A strip grinder's turning chuck holds two strips by vacuum, each on its own line. Both lines run up one hollow shaft, and this part keeps them apart. Heights count from the chuck table's underside, up positive; all bores are on the shaft's axis.

- Table: a blind 8.1 mm bore from +17 to +34, crossed by the first strip's 6 mm passage at +30. Below +17 the bore is 16 mm wide, and the second strip's 6 mm passage enters it at +13.
- Shaft: a 17 mm bore between table and rotary union.
- Union: an 8.1 mm bore with a sliding seal, from its mouth at -155 to a shoulder at -167, then 6 mm.
- The part is fixed and sealed in the table, and enters the union as the table is lowered.
- Neither line may be narrower than its 6 mm passage.
- Either line carries -90 kPa, or water or air at up to 0.5 MPa, with grinding fines.
- It turns with table and union at up to 536 rpm.
- 30 a year.

Two lines in one shaft call for a plain tube: one line inside it, the other round it. An 8 mm outside diameter fits both 8.1 mm bores. A 6 mm bore matches the passage it feeds and leaves a 1 mm wall. The space outside is larger, 151 mm² even in the table's 16 mm bore, against 28 mm² for a 6 mm passage.

The top ends at +26, 1 mm below the edge of the first passage, with 9 mm of tube in the table for retaining compound. Both ends stand in the inner line, so its pressure does not push the tube out. The joint has only to seal, and to take the drag of the union's seal as the table is lowered.

The lower end sits at -163: 8 mm inside the union, and 4 mm clear of its shoulder, so the table seats first. That makes 189 mm.

304 tube, sawn square, chamfered at its lower end and then passivated, resists the water. It must be held straight while the compound sets, since 0.1 mm of play over 9 mm could swing the far end by about 2 mm.

The lower end has a lead-in: an outside chamfer 1.5 mm long at 20° to the axis, with its edges polished round and the bore deburred. A plain sawn rim could cut the union's seal, which would join the two lines, and with only 0.05 mm of room all round it could catch on the bore's mouth. The chamfer narrows the tip to 6.9 mm, which gives it 0.6 mm of room all round; the far end must be held well within that while the compound sets. It leaves 6.5 mm of full diameter in the union.

CAD program (CadQuery, mm):

```python
"""Chuck pipe. z = 0 is its top end, at +26 in the table, and z runs down to the union."""

import cadquery as cq

CHUCK_PIPE = (8, 6, 189)
LEAD_IN = (6.9, 1.5)  # the lower end's tip diameter and chamfer length, 20 degrees to the axis; edges polished round, bore deburred


def pipe(outer, bore, length, tip, lead):
    """A tube with an outside chamfer at its far end."""
    half = [(bore / 2, 0), (outer / 2, 0), (outer / 2, length - lead), (tip / 2, length), (bore / 2, length)]
    return cq.Workplane("XZ").polyline(half).close().revolve(360, (0, 0, 0), (0, 1, 0))


result = pipe(*CHUCK_PIPE, *LEAD_IN)
```
